Design the hinge shaft of the robot's door. It lies level across the head and swings through 85°. Positions are along the shaft from its middle, positive to the right as seen from in front of the door.

- Bearings: two, 10 × 22 × 6, inboard faces at ±67. They must also locate the shaft endways.
- Spacer tubes: 10.4 mm bore, from ±73 to ±88.
- Door arms: 3 mm steel from ±88 to ±91, with level slots 8.2 mm wide when the door is shut. An M5 screw and washer clamp each against its spacer.
- Freewheel: 12 mm bore, from −18 to 20.5, with an M4 set screw at 16.
- Sensor flag: an M4 × 25 screw across the shaft at −32, locked by a nut. With the door shut it points 42.5° behind straight down, as the set screw does.

The drive gives up to 2 N m, and its belt pulls with 116 N at the middle. Indoors, no maintenance; 2,000 a year.

The freewheel's bore sets the middle at 12 mm, and the bearings set the ends at 10. Turned from 303 stainless bar, the shaft needs no plating on its fits.

The 12 mm part is 134 mm long, so its shoulders meet both bearings and locate the shaft. The journals measure 10.01 mm, a light press in the inner rings.

At each end two flats, 8 mm apart, drive the arm. The shaft is 181 mm long and stops 0.5 mm short of the arms' outer faces. So the end screws clamp the arms on the spacers, not the washers on the shaft.

One flat, 0.8 mm deep from −39 to 22, seats both set screw and flag nut. It is turned 42.5° from the end flats, as the flag requires.

The weakest place is the flag's cross hole: 58 N × 38 mm on about 80 mm³ gives 28 MPa, far below yield.

CAD program (CadQuery, mm):

```python
"""Door shaft. Along z, which points to the right as seen from in front of the door; with the door shut, y points up. Flats at the ends drive the arms; a long flat takes the freewheel's set screw and the flag's nut."""

import cadquery as cq

DOOR_SWING = 85
SHAFT_D, JOURNAL_D, SHAFT_FLATS = 12, 10.01, 8
ARM_X = 88
ARM_T = 3
BEARING_X = 70
BEARING_SIZE = (10, 22, 6)
FLAG_X = -32
TAP_DRILL = {3: 2.5, 4: 3.3, 5: 4.2, 6: 5}
SIDES = (-1, 1)

BLOCK_X = BEARING_X - BEARING_SIZE[2] / 2  # the bearings' inboard faces
SHAFT_HALF, FLATS_X = ARM_X + ARM_T - 0.5, ARM_X - 0.5  # so that the arms are clamped against the spacers
FLAT_DEPTH, FLAT_X, FLAG_TURN = 0.8, (FLAG_X - 7, 22), DOOR_SWING / 2

journals = cq.Workplane("XY").circle(JOURNAL_D / 2).extrude(SHAFT_HALF, both=True).faces("<Z or >Z").edges().chamfer(0.3)
middle = cq.Workplane("XY").circle(SHAFT_D / 2).extrude(BLOCK_X, both=True).faces("<Z or >Z").edges().chamfer(0.3)
shaft = journals.union(middle)

for s in SIDES:
    flats = (
        cq.Workplane("XY", origin=(0, 0, s * FLATS_X))
        .rarray(1, SHAFT_FLATS + SHAFT_D, 1, 2)
        .rect(2 * SHAFT_D, SHAFT_D)
        .extrude(s * 2 * ARM_T)
    )
    end = cq.Workplane("XY", origin=(0, 0, s * SHAFT_HALF))
    shaft = (
        shaft.cut(flats)
        .cut(end.circle(5 / 2).extrude(-s * 12))
        .cut(end.circle(TAP_DRILL[5] / 2).extrude(-s * 16))
    )

long_flat = (
    cq.Workplane("XY", origin=(0, 0, FLAT_X[0]))
    .center(0, FLAT_DEPTH - SHAFT_D)
    .rect(2 * SHAFT_D, SHAFT_D)
    .extrude(FLAT_X[1] - FLAT_X[0])
    .rotate((0, 0, 0), (0, 0, 1), FLAG_TURN)
)
flag_hole = (
    cq.Workplane("XZ", origin=(0, 0, FLAG_X))
    .circle(4 / 2)
    .extrude(9, both=True)
    .rotate((0, 0, 0), (0, 0, 1), FLAG_TURN)
)

result = shaft.cut(long_flat).cut(flag_hole)
```
